Our camera caps all have the same round recess, made for a 58 mm glass. The thermal camera needs a germanium window instead, and that is only 40 mm in diameter and 2 mm thick. I want an adapter between the two.

Measured from the recess floor outward: the recess is 58.3 mm in diameter and 3 mm deep, and behind it the cap is open to 52 mm. The window should finish level with the cap's face so that water doesn't collect. Both joints will be bonded and must keep out rain and dust to IP55. The camera needs a clear opening of at least 32 mm, with no bright surfaces round it. There is no load beyond wiping by hand. 200 a year.

A stepped ring fills the space between window and recess. It is round throughout, so it is turned from 6061 bar, parted off and anodised black, which keeps stray reflections down.

Outside it measures 58 mm, leaving 0.15 mm all round in the recess for adhesive. It rests on the 3 mm wide ledge outside the cap's 52 mm opening.

The window's seat is 40.2 mm across and 2 mm deep, above a lip 1 mm thick. Lip and window add up to 3 mm, so both ring and window end level with the cap's face.

The lip leaves a 36.2 mm opening, above the 32 mm the camera needs, and supports the window on a band 1.9 mm wide. That band carries the bond and takes the pressure of wiping.

CAD program (FreeCAD, mm):

```python
"""Window bezel. Black ring that fits the small germanium window into the cap."""

import FreeCAD as App
import Part
from FreeCAD import Vector

WINDOW_D = 58
WINDOW_T = 3
LENS_D = 40


def turned(profile):
    """A solid of revolution about z from (radius, z) points."""
    points = [Vector(x, 0, z) for x, z in profile]
    face = Part.Face(Part.makePolygon(points + points[:1]))
    return face.revolve(Vector(0, 0, 0), Vector(0, 0, 1), 360)


r, lens = WINDOW_D / 2, LENS_D / 2 + 0.1
bezel = turned([(lens - 2, 0), (r, 0), (r, WINDOW_T), (lens, WINDOW_T), (lens, 1), (lens - 2, 1)])

result = bezel
Part.show(result)
```
